One housing must join a servo motor, a ball screw's bearings and a machine wall. Z runs from the motor's face at 0 to the wall at 160.

- Motor: flange 180 square, spigot 114.3, four M12 on 200.
- Coupling: 66 in diameter, z 29 to 112. Its clamp screws at z 40 and 101 are turned from the right with a straight key.
- Bearings: two, 25 × 52 × 15, from z 125 to a shoulder at 155. Their cap is 75 in diameter, with four M5 on 63, and must nip them.
- Seal: 45 × 7, ending at z 163.
- Wall: recess 60 wide and 6 deep, four M10 threads on 92.

Thrust is 19 kN rated, 38 kN peak, both ways. To the right, 78 from the axis, a ratchet of 64 diameter must swing within 120 of the wall. Forty a year.

A square plate, a hollow bell and a thick end make a shape that wastes most of a solid block. I sand-cast it in GJL-300, plate down with the bell cored, and then turn all seats about one axis.

The bell is 142 outside at the motor and tapers by 1° a side. Its bore of 110 leaves room for the M10 heads, so the wall screws go in from inside. The bearing face stands at z 125.5, half a millimetre behind the bearings' ends, so the cap always nips them. A spigot 5 long centres the housing in the wall.

A window 72 × 80 on the right shows both coupling screws. The same side is cut flat 44 from the axis, which leaves 34 to the ratchet's centre: 2 more than its radius.

The thrust goes from the bearings through the thick end into the wall, and never enters the bell. Toward the wall it presses on the bearings' shoulder, where the pull of the cap's four M5 rests already, about 12 kN each: 86 kN in all. The spigot stands free in its recess, so what holds the shoulder is the 6.4 of iron from the bore's corner to the spigot's: 86 000/(π × 56 × 6.4) = 76 N/mm². That is about a quarter of the strength of GJL-300. Toward the motor it hangs on the cap's four M5 and the wall's four M10, with 9500 N on each screw. On the 14.2 mm² of an M5 that is 670 N/mm², so these screws must be of class 12.9, whose proof stress is 970.

Window and flat leave the bell about 4000 mm² of section, which has only the motor's weight and torque to carry.

The part in CadQuery (millimetres):

```python
"""Pitch lantern. Its screws go in from inside the bell; the window gives a key a straight way to both of the coupling's screws"""

import math
import cadquery as cq


def polar(radius, angle):
    return (radius * math.cos(math.radians(angle)), radius * math.sin(math.radians(angle)))


def circle_of(diameter, count, start=45):
    return [polar(diameter / 2, start + 360 * k / count) for k in range(count)]


def both(size, about=0):
    return (about - size, about + size)


PITCH = {4: 0.7, 5: 0.8, 6: 1, 8: 1.25, 10: 1.5, 12: 1.75, 16: 2, 20: 2.5, 24: 3}
CORE = {4: 3.3, 5: 4.2, 6: 5, 8: 6.8, 10: 8.5, 12: 10.2, 16: 14, 20: 17.5, 24: 21}
CLEAR = {4: 4.5, 5: 5.5, 6: 6.6, 8: 9, 10: 11, 12: 13.5, 16: 17.5, 20: 22}
SLIP = 0.02
SCREW_BEARING = (25, 52, 15)  # 7602025-2RS
LANTERN_L, LANTERN_D, LANTERN_BORE, LANTERN_SPIGOT = 160, 142, 110, (60, 5)
LANTERN_GRIP, LANTERN_WINDOW, LANTERN_CORNER, LANTERN_SCREWS = (132, 25), (both(36), (31, 111)), 8.5, circle_of(92, 4)
LANTERN_FLAT = 44  # from its axis: room for the ratchet of 64 beside it
DRAFT, POCKET_DRAFT, CAST_FILLET = 1, 1.5, 8  # on the castings
MOTOR_PLATE_T = 20
BALL_D = 32
THRUST_Z = (125, 155, 163)  # the bearings' mouth, their shoulder, the seal's far end
THRUST_MOUTH = THRUST_Z[0] + 0.5  # the housing's face stands back, so that the cap always nips the outer rings
THRUST_CAP_SCREWS = circle_of(63, 4, 0)
SCREW_SEAL = (BALL_D, 45, 7)
SERVO_180 = (180, 200, 114.3, 3.2, 18, 35, 79)


def middle(span):
    return (span[0] + span[1]) / 2


def bore(d, start, depth, points=((0, 0),)):
    """Round tools that go up from z = start."""
    return cq.Workplane("XY", origin=(0, 0, start)).pushPoints(points).circle(d / 2).extrude(depth)


def motor_plate(half=SERVO_180[0] / 2):
    """The outline of the servo's flange."""
    corner = [(half, half - 11), (half - 11, half)]
    return [*corner, *[(-v, u) for u, v in corner], *[(-u, -v) for u, v in corner], *[(v, -u) for u, v in corner]]


def lantern_casting():
    """A bell on the motor's plate, moulded plate down."""
    top = LANTERN_D / 2 - LANTERN_L * math.tan(math.radians(DRAFT))
    bell = (
        cq.Workplane("XZ")
        .polyline([(0, 0), (LANTERN_D / 2, 0), (top, LANTERN_L), (0, LANTERN_L)])
        .close()
        .revolve(360, (0, 0, 0), (0, 1, 0))
    )
    return (
        cq.Workplane("XY")
        .polyline(motor_plate())
        .close()
        .extrude(MOTOR_PLATE_T, taper=POCKET_DRAFT)
        .union(bell)
        .edges(cq.selectors.NearestToPointSelector((0, 0, MOTOR_PLATE_T)))
        .fillet(CAST_FILLET)
    )


grip = (
    cq.Workplane("XY", origin=(0, 0, LANTERN_L - LANTERN_GRIP[1]))
    .circle(LANTERN_D / 2)
    .circle(LANTERN_GRIP[0] / 2)
    .extrude(LANTERN_GRIP[1])
)

spigot = (
    cq.Workplane("XY", origin=(0, 0, LANTERN_L))
    .circle((LANTERN_SPIGOT[0] - SLIP) / 2)
    .extrude(LANTERN_SPIGOT[1])
    .faces(">Z")
    .edges()
    .chamfer(1)
)

window_y, window_z = LANTERN_WINDOW
window = (
    cq.Workplane("YZ")
    .center(middle(window_y), middle(window_z))
    .rect(window_y[1] - window_y[0], window_z[1] - window_z[0])
    .extrude(LANTERN_D / 2)
    .edges("|X")
    .fillet(LANTERN_CORNER)
)

flat = cq.Workplane("XY", origin=(LANTERN_FLAT, 0, window_z[0])).box(
    LANTERN_D - LANTERN_FLAT, LANTERN_D, LANTERN_L - window_z[0], centered=(False, True, False)
)

lantern = (
    lantern_casting()
    .cut(grip)
    .union(spigot)
    .cut(bore(LANTERN_BORE, 0, THRUST_MOUTH))
    .cut(window)
    .cut(flat)
    .cut(bore(CLEAR[10], THRUST_Z[0], LANTERN_L - THRUST_Z[0], LANTERN_SCREWS))
)

# Servo 180 input and the seat of the paired bearings
lantern = (
    lantern
    .cut(bore(SERVO_180[2], 0, MOTOR_PLATE_T + 5))
    .cut(bore(12, 0, MOTOR_PLATE_T, circle_of(SERVO_180[1], 4)))
    .cut(bore(SCREW_BEARING[1], THRUST_Z[0], THRUST_Z[1] - THRUST_Z[0]))
    .cut(bore(SCREW_SEAL[1], THRUST_Z[0], THRUST_Z[2] - THRUST_Z[0] + LANTERN_SPIGOT[1]))
)

# Blind threads, drilled three pitches deeper
lantern = (
    lantern
    .cut(bore(CORE[5], THRUST_MOUTH, 12 + 3 * PITCH[5], THRUST_CAP_SCREWS))
    .cut(bore(5, THRUST_MOUTH, 12, THRUST_CAP_SCREWS))
)

result = lantern
```
